- Closes each end of a roller brush and passes the drive to it. A pool robot has two rollers, so four plugs: 120,000 a year.
- Datum: the plug's outer face, z 0, with z running into the roller.
- Roller tube: PVC, bore 59 mm, outside 63 mm, its end at z 3.5.
- Rubber sleeve round the tube: 20 fins that run on to z 0, each 2.4 mm thick at radius 33. It must not slip round.
- Drive: a hexagon 13 mm across flats enters by 16.7 mm at one end of the roller. Both ends use the same plug.
- An 8 mm rod passes right through.
- If the brush jams, the drive can deliver 7 N m.
- The roller must fill and drain quickly; it works in chlorinated water.

The tube is PVC, so the plug is PVC too: solvent cement then makes a joint that carries torque without screws. The spigot is 58.9 mm across and 13.5 mm long.

A flange of radius 36.5 covers the tube's end. Twenty notches in it, down to radius 33, hold the ends of the fins. At 7 N m the fins push with 7/0.033 = 212 N, about 11 N a notch, so the removable sleeve is driven without glue.

The hexagonal socket is 13.2 mm across at its mouth, with a lead-in, and tapers with the draft. Behind it the plug guides the 8 mm rod in an 8.2 mm hole. The 2.5 mm floor carries the torque from socket to spigot: at radius 20.5, where the water holes leave 172 mm² of it, 7/0.0205 = 341 N shears it at 2 MPa. The most is round the socket's wall, at radius 9.2: 7/0.0092 = 761 N on 145 mm², or 5.3 MPa, which is still little for PVC. Six ribs brace the socket against tilting. Between them, six 10 mm holes let water in and air out. The mould parts behind the flange.

The model, in build123d:

```python
"""Brush plug. z runs into the tube. The notches in its flange drive the sleeve's fins."""

import math
from build123d import *

WALL, RIB, DRAFT = 2.5, 1.5, 0.6
CORNER_R = 1.3
UP = (0, 0, 1)
FINS = 20
FIN_ROOT = 2.4
TUBE_D = 63
TUBE_WALL = 2
PLUG_R, PLUG_FLANGE, PLUG_L = 36.5, 3.5, 26
FLOOD_D, FLOOD_R, FLOOD_HOLES = 10, 20.5, 6  # let the roller fill and drain
HEX_AF, HEX_L, ROD_D = 13, 17, 8


def slope(degrees):
    return math.tan(math.radians(degrees))


def polar(r, degrees, about=(0, 0)):
    return about[0] + r * math.cos(math.radians(degrees)), about[1] + r * math.sin(math.radians(degrees))


def ruled(*wires):
    """A straight loft, whose flat sides are true planes."""
    def trued(face):
        if face.geom_type != GeomType.BSPLINE or not face.is_planar:
            return face
        return Face(Wire.make_polygon([edge @ 0 for edge in face.outer_wire().order_edges()]))
    return Solid(Shell([trued(face) for face in Solid.make_loft(list(wires), ruled=True).faces()]))


def creases(part, way, **within):
    """The sharp edges of a solid, outside (way 1) or inside (-1), whose x (to either side), y or z keeps to a value or a span."""
    def lies_within(point):
        place = {"x": abs(point.X), "y": point.Y, "z": point.Z}
        spans = {axis: span if isinstance(span, tuple) else (span, span) for axis, span in within.items()}
        return all(low - 0.02 < place[axis] < high + 0.02 for axis, (low, high) in spans.items())
    first, sharp = {}, []
    for face in part.faces():
        for edge in face.edges():
            other = first.setdefault(edge, face)
            if other is not face and all(lies_within(edge @ f) for f in (0, 0.25, 0.5, 0.75, 1)):
                turn = face.normal_at(edge @ 0.5).cross(other.normal_at(edge @ 0.5)).dot(edge % 0.5)
                sharp += [edge] * (way * turn > 0.5)
    return sharp


def inside_corners(part, **within):
    return creases(part, -1, **within)


def peg(at, way, d, length, draft=DRAFT):
    """A round boss or core pin that narrows along its way."""
    plane = Plane(at, z_dir=way)
    return Solid.make_cone(d / 2, d / 2 - length * slope(draft), length, plane) if draft else Solid.make_cylinder(d / 2, length, plane)


def pad(at, size, z0, z1, r=0, draft=DRAFT, turn=0, plane=Plane.XY):
    """A rectangle of that size at z0, drawn to z1 and narrowing on its way."""
    def level(z, less):
        w, h = size[0] - 2 * less, size[1] - 2 * less
        with BuildSketch() as section:
            RectangleRounded(w, h, r - less) if r else Rectangle(w, h)
        return plane * (Location((*at, z), turn) * section.face().outer_wire())
    return ruled(level(z0, 0), level(z1, abs(z1 - z0) * slope(draft)))


def rib(a, b, z0, z1, thick=RIB, plane=Plane.XY):
    """A rib from a to b, that thick at its tip z1."""
    root = thick + 2 * abs(z1 - z0) * slope(DRAFT)
    return pad(((a[0] + b[0]) / 2, (a[1] + b[1]) / 2), (math.dist(a, b), root), z0, z1, turn=math.degrees(math.atan2(b[1] - a[1], b[0] - a[0])), plane=plane)


def cut(*solids):
    add(list(solids), mode=Mode.SUBTRACT)


def hexagon(af, z):
    return Wire.make_polygon([(*polar(af / math.sqrt(3), a), z) for a in range(0, 360, 60)])


spigot = TUBE_D / 2 - TUBE_WALL - 0.05  # cemented in
with BuildPart() as plug:
    with BuildSketch(Plane.XZ):
        Polygon((0, 0), (PLUG_R - 0.8, 0), (PLUG_R, 0.8), (PLUG_R, PLUG_FLANGE), (spigot, PLUG_FLANGE), (spigot - 0.13, 16), (spigot - 0.8, 17), (spigot - 2.1, 17), (spigot - 2.4, WALL), (0, WALL), align=None)
    revolve(axis=Axis.Z)
    add(ruled(hexagon(HEX_AF + 5.4, 1), hexagon(HEX_AF + 5, HEX_L + 2.5)))
    fillet(inside_corners(plug.part, z=WALL), CORNER_R)
    add(peg((0, 0, HEX_L + 2), UP, ROD_D + 5, PLUG_L - HEX_L - 2))
    add([rib(polar(9, a), polar(spigot - 1.4, a), 1, 15) for a in range(0, 360, 360 // FLOOD_HOLES)])
    cut(ruled(hexagon(HEX_AF + 1, 0), hexagon(HEX_AF + 0.2, 0.5), hexagon(HEX_AF + 0.2 - 2 * HEX_L * slope(DRAFT), HEX_L + 0.3)))
    cut(peg((0, 0, HEX_L), UP, ROD_D + 0.2, PLUG_L, -DRAFT))
    with Locations((0, 0, WALL)), PolarLocations(FLOOD_R, FLOOD_HOLES, 180 / FLOOD_HOLES):
        Hole(FLOOD_D / 2, WALL)
    cut(*(pad(polar(TUBE_D / 2 + 6.5, a), (10, FIN_ROOT), PLUG_FLANGE + 0.5, -0.5, draft=-DRAFT, turn=a) for a in (k * 360 / FINS for k in range(FINS))))

result = plug.part
```
